The last axis of a welding robot turns the torch. One rotating piece must carry the torch, be driven by a small gear and let the torch cable through.

Datum: torch face, measured backwards.
- Torch: four M5 screws reaching 8 mm in, at 45° on a 53 circle; two 4 mm pins on the same circle at 0° and 180°.
- Cable: 26 mm plug, with room to swing.
- Lip seal for a 65 mm shaft, at 1.5 to 5.5.
- Drive gear: module 1, 51 teeth, 8 wide, at 11 to 19; ratio 5:3; no play after setting.
- Preloaded crossed-roller bearing 45 × 70 × 10, at 26 to 36, its inner ring clamped by an M44 × 1 nut behind, up to 44.
- Housing room round the gear: 90 mm.
- Peak torque 14.5 N m; 4 kg, 50 mm ahead of the face.
- 800 a year.

Separate gear, shaft and face plate would stack their errors at the wire, so all are one turned piece, 44 mm long, with a 40 mm bore.

The ratio asks for 85 teeth: 87 mm over the tips, inside the 90 mm room. Peak tooth force is 14.5/0.0425 = 341 N over 8 mm. Tempered 42CrMo4 carries that without hardening, so no quench distorts the part. The bearing seat and seal track are ground in one holding and the teeth are hobbed last, true to them.

From the rear come the M44 × 1 thread, a relief, the 45.01 mm bearing seat for a light press fit, and a 54 mm shoulder that takes the inner ring. The relief has a 42.6 mm floor, from 35.5 to 37.5 mm behind the torch face. Without it the part is 44 mm thick there, and the nut jams about 1.5 mm short of the inner ring and leaves it unclamped. The relief leaves a 1.3 mm wall, but only the nut's pull passes there.

In front of the teeth the 65 mm seal track runs to the torch face. Its ring, 12.5 mm wide, has the 53 mm circle near its middle. The M5 threads are 11 mm deep and blind, and the pin holes 7 mm.

The model, in CadQuery:

```python
"""Tool flange, about z. The torch face lies at z = 220 and looks along +z; the brief's distances count down from there."""

import math
import cadquery as cq

WRIST_LENGTH = 220
BEARING_PRESS = 0.01
PITCH = {3: 0.5, 4: 0.7, 5: 0.8, 6: 1, 8: 1.25, 10: 1.5, 12: 1.75, 16: 2, 20: 2.5}
CHAMFER = 0.5


def polar(radius, angle):
    return radius * math.cos(math.radians(angle)), radius * math.sin(math.radians(angle))


def circle_of(count, pitch_circle, first=0):
    return [polar(pitch_circle / 2, first + 360 * k / count) for k in range(count)]


def blind_hole(d, depth, drill, drilled):
    """The room of a blind hole that goes down from the origin: d to its depth, then the drill and its point."""
    tip = 0.18 * drill
    return (
        cq.Workplane("XZ")
        .polyline([
            (0, 0), (d / 2, 0), (d / 2, -depth), (drill / 2, -depth),
            (drill / 2, -drilled), (0, -drilled - tip),
        ])
        .close()
        .revolve(360, (0, 0, 0), (0, 1, 0))
    )


J6_MODULE = 1
J6_WHEEL_TEETH = 85
J6_THINNING = 0.04
RING_REAR = 176
J6_BEARING, J6_BEARING_REAR, J6_BEARING_FRONT = (45, 70, 10), 184, 194
J6_FRONT_SEAL = (65, 76, 4)


def toothed(workplane, module, teeth, backlash, angle=math.radians(20)):
    """The outline of an involute spur gear, with a tooth on +x."""
    pitch = module * teeth / 2
    base = pitch * math.cos(angle)

    def half(r):
        a = math.acos(min(base / r, 1))
        return math.degrees((math.pi * module / 2 - backlash) / (2 * pitch) + math.tan(angle) - angle - math.tan(a) + a)

    radii = pitch - 1.25 * module, pitch, pitch + module + 0.2
    for k in range(teeth):
        turn = 360 * k / teeth
        root, middle, tip = [polar(r, turn - half(r)) for r in radii]
        workplane = workplane.lineTo(*root) if k else workplane.moveTo(*root)
        workplane = workplane.threePointArc(middle, tip)
        root, middle, tip = [polar(r, turn + half(r)) for r in radii]
        workplane = workplane.lineTo(*tip).threePointArc(middle, root)
    return workplane.close()


J6_TEETH = (201, 209)
TOOL_BORE = 40
J6_NUT_THREAD = 44  # M44 x 1, sealed by its thread locker
J6_NUT_RELIEF = (42.6, J6_BEARING_REAR - 1.5, J6_BEARING_REAR + 0.5)  # diameter of its floor, and its walls along z
TOOL_SCREWS, SCREW_SIZE, SCREW_LENGTH, SCREW_GRIP = circle_of(4, 53, 45), 5, 30, 21
TOOL_DOWELS, DOWEL, DOWEL_DEPTH = circle_of(2, 53), 4, 7

bore = TOOL_BORE / 2
thread = J6_NUT_THREAD / 2
relief, relief_rear, relief_front = J6_NUT_RELIEF[0] / 2, J6_NUT_RELIEF[1], J6_NUT_RELIEF[2]
seat = (J6_BEARING[0] + BEARING_PRESS) / 2
seat_chamfer = (seat - thread) / 3
shoulder = 54 / 2
wheel = J6_MODULE * (J6_WHEEL_TEETH + 2) / 2
seal = J6_FRONT_SEAL[0] / 2

# (radius, z) up the outside and down the inside
flange = (
    cq.Workplane("XZ")
    .polyline([
        (bore + CHAMFER, RING_REAR),
        (thread - CHAMFER, RING_REAR),
        (thread, RING_REAR + CHAMFER),
        (thread, relief_rear),
        (relief, relief_rear),
        (relief, relief_front),
        (seat - seat_chamfer, relief_front),
        (seat, relief_front + seat_chamfer),
        (seat, J6_BEARING_FRONT),
        (shoulder - CHAMFER, J6_BEARING_FRONT),
        (shoulder, J6_BEARING_FRONT + CHAMFER),
        (shoulder, J6_TEETH[0]),
        (wheel - CHAMFER, J6_TEETH[0]),
        (wheel, J6_TEETH[0] + CHAMFER),
        (wheel, J6_TEETH[1] - CHAMFER),
        (wheel - CHAMFER, J6_TEETH[1]),
        (seal, J6_TEETH[1]),
        (seal, WRIST_LENGTH - CHAMFER),
        (seal - CHAMFER, WRIST_LENGTH),
        (bore + CHAMFER, WRIST_LENGTH),
        (bore, WRIST_LENGTH - CHAMFER),
        (bore, RING_REAR + CHAMFER),
    ])
    .close()
    .revolve(360, (0, 0, 0), (0, 1, 0))
)

pitch = PITCH[SCREW_SIZE]
tapped_depth = math.ceil(SCREW_LENGTH - SCREW_GRIP + 1.6 * pitch)
tapped = blind_hole(SCREW_SIZE, tapped_depth, round(SCREW_SIZE - pitch, 1), tapped_depth + 2 * pitch)
for x, y in TOOL_SCREWS:
    flange = flange.cut(tapped.translate((x, y, WRIST_LENGTH)))

reamed = blind_hole(DOWEL, DOWEL_DEPTH, DOWEL - 0.2, DOWEL_DEPTH + 1)
for x, y in TOOL_DOWELS:
    flange = flange.cut(reamed.translate((x, y, WRIST_LENGTH)))

gear = toothed(cq.Workplane("XY", origin=(0, 0, 170)), J6_MODULE, J6_WHEEL_TEETH, J6_THINNING).extrude(60)

result = flange.intersect(gear)
```
